Last gear of a toy's wheel drive, fixed on the wheel's axle. Measure inward from the axle's shoulder.

- Axle: 1.5 mm, stepping up to 2 mm at the shoulder.
- Drive: a nylon pinion of 9 teeth, module 0.3, 20 degrees, profile shift +0.35, 5.4 mm from the axle. Its teeth run from 0 to 3.5 mm; a wider wheel on the same pin, 6 mm across its tips, begins there.
- Reduction: 3 to 1.
- A wall 0.1 mm outside the shoulder, with a 2.12 mm bore, takes the end thrust.
- The gear turns in a trough of 4.7 mm radius.
- Torque: 2.5 N mm from the motor, up to 13 N mm when the wheel is forced.
- It must run quietly with a little grease.
- Needed: 400,000 a year.

Three to one from 9 teeth means 27, a pitch diameter of 8.1 mm. The pinion's shift of +0.35 is matched by −0.35 here, so the centres stay at the plain 5.4 mm. The tips then reach 4.25 mm, which leaves 0.45 mm in the trough.

I mould it in acetal, which runs well against nylon. The teeth are 2.6 mm wide, from 0.3 to 2.9 mm, and stay 0.6 mm clear of the wheel beside the pinion. At 13 N mm a tooth carries 13 / 4.05 = 3.2 N. At worst this acts at the tip, 0.63 mm above the root, where the tooth is 0.43 mm thick: 6 × 3.2 × 0.63 / (2.6 × 0.43²) = 25 MPa, roughly. Acetal yields at about 65 MPa.

The hub is 3.4 mm across and 4.2 mm long, longer than the teeth, to give the press fit more grip. Its bore is 1.48 mm with a 0.1 mm lead-in at the shoulder end. The hub stands 0.3 mm proud of the teeth there, so only this small ring rubs on the wall.

CAD program (FreeCAD, mm):

```python
"""Axle gear. Its hub's thrust face is z = 0."""

import math
import FreeCAD as App
import Part
from FreeCAD import Vector

DOWNWARD = Vector(0, 0, -1)
AXLE_D = 1.5
AXLE_GRIP = 0.02
HUB_D = 3.4
MODULE = 0.3
GEAR_TEETH = 27
SHIFT = 0.35
BACKLASH = 0.03
GEAR_W = 2.6
GEAR_OFF = 0.3
GEAR_HUB_L = 4.2


def teeth(count, shift=0.0, addendum=1.0, z=0.0):
    """Involute teeth of 20 degrees; the first points along x."""
    pressure = math.radians(20)
    pitch = MODULE * count / 2
    base, tip, root = pitch * math.cos(pressure), pitch + MODULE * (addendum + shift), pitch + MODULE * (shift - 1.25)
    involute = lambda r: math.tan(a := math.acos(min(base / r, 1))) - a
    half = (MODULE * (math.pi / 2 + 2 * shift * math.tan(pressure)) - BACKLASH) / (2 * pitch) + involute(pitch)
    start = max(base, root)
    middle = start + 0.45 * (tip - start)
    edges = []
    for k in range(count):
        def on(r, s, k=k):
            angle = 2 * math.pi * k / count + s * (half - involute(r))
            return Vector(r * math.cos(angle), r * math.sin(angle), z)
        if start > root:
            edges.append(Part.LineSegment(on(root, -1), on(start, -1)).toShape())
        edges.append(Part.Arc(on(start, -1), on(middle, -1), on(tip, -1)).toShape())
        edges.append(Part.LineSegment(on(tip, -1), on(tip, 1)).toShape())
        edges.append(Part.Arc(on(tip, 1), on(middle, 1), on(start, 1)).toShape())
        if start > root:
            edges.append(Part.LineSegment(on(start, 1), on(root, 1)).toShape())
        edges.append(Part.LineSegment(on(root, 1), on(root, -1, k + 1)).toShape())
    return Part.Face(Part.Wire(edges))


gear = teeth(GEAR_TEETH, -SHIFT, z=-GEAR_OFF).extrude(DOWNWARD * GEAR_W)
gear = gear.fuse(Part.makeCylinder(HUB_D / 2, GEAR_HUB_L, Vector(0, 0, 0), DOWNWARD))
bore_r = (AXLE_D - AXLE_GRIP) / 2
gear = gear.cut(Part.makeCylinder(bore_r, GEAR_HUB_L + 2, Vector(0, 0, 1), DOWNWARD)).removeSplitter()
mouth = [
    e for e in gear.Edges
    if isinstance(e.Curve, Part.Circle)
    and abs(e.Curve.Radius - bore_r) < 1e-5
    and abs(e.Curve.Center.z) < 1e-5
]
gear = gear.makeChamfer(0.1, mouth)

result = gear
Part.show(result)
```
